Mount a lidar on the perforated deck of a guide robot. The lidar is 103.3 mm across, weighs 0.83 kg, and has a 1/4-20 thread, 8 mm deep, in the middle of its base, with two 4 mm locating holes 44.45 mm to the left and right. Its window starts 22 mm above the base and must look over neighbouring units that stand up to 59 mm above the deck. From the lidar's centre, M3 screws come up through the 1.9 mm deck 45 mm to the left, 45 mm to the right and 45 mm behind; a 13 mm hole under the centre lets the lidar's screw and key in from below. Kerb drops press the lidar down with 130 N. It works outdoors in dry weather, and we need three a year.

The window must start above 59 mm, and the lidar gives 22 mm of that. A pedestal 47 mm high brings it to 69 mm, 10 mm clear.

I print it in PA12 powder as a hollow shell, open below, with 2 mm walls and a 3 mm top. Three solid columns, 11 mm thick, run from deck to top over the M3 screws and hold threaded inserts. They take the 130 N straight down: even one alone, at its insert hole, would see only 130 / 82 = 1.6 MPa.

The centre of the top is thickened to 6 mm, so a half-inch screw from below still gets 6.7 mm into the lidar's 8 mm thread. Two tapered pins, 3.8 mm at the root, enter the locating holes and fix the heading. Four tabs on a 104 mm bore guard the sides with 0.35 mm of play; they end 11 mm above the base, well below the window. Four round openings save weight in the top.

CAD program (CadQuery, mm):

```python
"""Cradle. A hollow pedestal with four tabs; its two pins enter the lidar's locating holes, 88.9 apart."""

import math
import cadquery as cq

INSERT_D, INSERT_L = 4, 6  # M3 heat-set insert
LIDAR_PINS = 88.9
CRADLE_H, CRADLE_BORE, TAB_D, TAB_H, TAB_ARC, CRADLE_NOTCH, CRADLE_SEAT = 47, 104, 115, 58, 45, 29, 6
CRADLE_FEET = [(0, -45), (0, 45), (-45, 0)]
CRADLE_HOLE = (4.5, -80, 22)  # in its wall: diameter, angle, height
CRADLE_WINDOW_D, CRADLE_WINDOW_R = 26, 30  # in its top, under the lidar


def sector(r0, r1, a0, a1, height):
    middle = (a0 + a1) / 2
    return (
        cq.Workplane("XY")
        .moveTo(*polar(r0, a0))
        .lineTo(*polar(r1, a0))
        .threePointArc(polar(r1, middle), polar(r1, a1))
        .lineTo(*polar(r0, a1))
        .threePointArc(polar(r0, middle), polar(r0, a0))
        .close()
        .extrude(height)
    )


def polar(r, angle):
    return r * math.cos(math.radians(angle)), r * math.sin(math.radians(angle))


def outline(inset, height):
    notch = (
        cq.Workplane("XY", origin=(CRADLE_NOTCH - inset * math.sqrt(2), 0, 0))
        .transformed(rotate=(0, 0, -45))
        .rect(60, 60, centered=False)
        .extrude(height)
    )
    return cq.Workplane("XY").circle(CRADLE_BORE / 2 - inset).extrude(height).cut(notch)


top = cq.Workplane("XY", origin=(0, 0, CRADLE_H))

cradle = outline(0, CRADLE_H).cut(outline(2, CRADLE_H - 3))
for k in range(4):
    cradle = cradle.union(
        sector(CRADLE_BORE / 2, TAB_D / 2, 45 + 90 * k - TAB_ARC / 2, 45 + 90 * k + TAB_ARC / 2, TAB_H)
    )
cradle = cradle.cut(top.polarArray(CRADLE_WINDOW_R, 45, 360, 4).circle(CRADLE_WINDOW_D / 2).extrude(-3))

d, angle, z = CRADLE_HOLE
wall = cq.Plane(origin=(*polar(CRADLE_BORE / 2 + 1, angle), z), normal=(*polar(-1, angle), 0))
cradle = cradle.cut(cq.Workplane(wall).circle(d / 2).extrude(4))

cradle = cradle.union(top.circle(18 / 2).extrude(-CRADLE_SEAT))
cradle = cradle.cut(top.circle(6.8 / 2).extrude(-CRADLE_SEAT))

feet = cq.Workplane("XY").pushPoints(CRADLE_FEET)
cradle = cradle.union(feet.circle(11 / 2).extrude(CRADLE_H))
cradle = cradle.cut(feet.circle(INSERT_D / 2).extrude(INSERT_L + 2))

for y in (-LIDAR_PINS / 2, LIDAR_PINS / 2):
    pin = cq.Solid.makeCone(1.9, 1.6, 4, pnt=cq.Vector(0, y, CRADLE_H))
    cradle = cradle.union(cq.Workplane(obj=pin))

result = cradle
```
